This part closes a street sweeper's left flank between the front apron and the rear wheel's skirt, below a frame rail whose underside is 522 mm above the road. Measured forward from the front face of a rear post, the apron ends at 1,050 mm, and a tab welded to the rail has two M5 threads behind the flank at 1,031 mm, 392 and 496 mm high; the post has two M5 threads in that face, 21.5 mm inboard of the flank's outer surface, 250 and 460 mm high, and two 25 mm stays, which end 197 mm above the road, back the flank at 582 and 917 mm. A side brush's raised bristles pass under it up to 165 mm high, and at its front end another brush reaches about 210 mm, falling below 180 within 40 mm. It gets kicked and splashed; 150 a year.

A long, low panel that gets kicked should dent rather than crack, so it is 1.5 mm DC01 sheet, laser cut, folded and powder coated.

It is 1,048 mm long and runs from 191 to 520 mm above the road, clear of the bristles beneath. The front lower corner is cut off from 250 mm high, 40 mm back, because the front brush would strike a square one.

A 14 mm flange folded inward stiffens the lower edge, which has no support for about 570 mm between the rear post and the nearest stay. At the back a 36 mm flange lies against the post, so those two screws are hidden from outside.

The two front holes are slots, 14 × 5.5 mm. They take up errors in length between post and tab.

The model, in OpenSCAD:

```openscad
// Left skirt. x runs rearward, with the rear post's front face at 1327; y runs inward from the flank's outer surface; z is the height above the road.

$fn = 96;

TUBE = 40;
RAIL_Y = 580;
RAIL_OUT = RAIL_Y + TUBE / 2;
SKIRT_T = 1.5;
SKIRT_Z = [191, 520];
SKIRT_SEAM_X = [278, 1327];
APRON_TOE_Z = 250;
SKIRT_TOE_X = 319;
APRON_SCREW_X = [254, 296];
APRON_SCREW_Z = [392, 496];
SKIRT_FLANGE_Z = [250, 460];
SKIRT_HEM = 14;
CLEAR_5 = 5.5;
eps = 0.1;

// A rectangle from the origin, with its corner there rounded.
module corner(a, b, r) {
    hull() {
        translate([r, r]) circle(r);
        translate([r, 0]) square([a - r, b]);
        translate([0, r]) square([a, b - r]);
    }
}

// Section of a bent sheet: outer faces a along x and b along y, r the inside radius.
module folded(a, b, t, r) {
    difference() {
        corner(a, b, r + t);
        translate([t, t]) corner(a, b, r);
    }
}

module slot(length, d) {
    hull()
        for (side = [-1, 1])
            translate([side * (length - d) / 2, 0]) circle(d = d);
}

SKIRT_POST_Y = RAIL_OUT - SKIRT_T - TUBE / 2;

front = SKIRT_SEAM_X[0] + 1;
back = SKIRT_SEAM_X[1];
low = SKIRT_Z[0];
high = SKIRT_Z[1];

module skirt() {
    difference() {
        union() {
            translate([back, 0, low + 2 * SKIRT_T])
                mirror([1, 0, 0])
                    linear_extrude(high - low - 2 * SKIRT_T)
                        folded(back - front, 36, SKIRT_T, SKIRT_T);

            // stiffens the lower edge
            translate([SKIRT_TOE_X + 4, 0, low])
                rotate([90, 0, 90])
                    linear_extrude(back - SKIRT_TOE_X - 14)
                        folded(SKIRT_HEM, 5, SKIRT_T, SKIRT_T);
        }

        // sloping toe and apron screw slots
        rotate([90, 0, 0])
            linear_extrude(10, center = true) {
                polygon([
                    [front, APRON_TOE_Z],
                    [front - 1, APRON_TOE_Z],
                    [front - 1, low],
                    [SKIRT_TOE_X, low]
                ]);
                for (z = APRON_SCREW_Z)
                    translate([APRON_SCREW_X[1], z]) slot(14, CLEAR_5);
            }

        // screw holes in the rear flange
        for (z = SKIRT_FLANGE_Z)
            translate([back - SKIRT_T - eps, RAIL_OUT - SKIRT_POST_Y, z])
                rotate([0, 90, 0])
                    cylinder(d = CLEAR_5, h = SKIRT_T + 2 * eps);
    }
}

skirt();
```
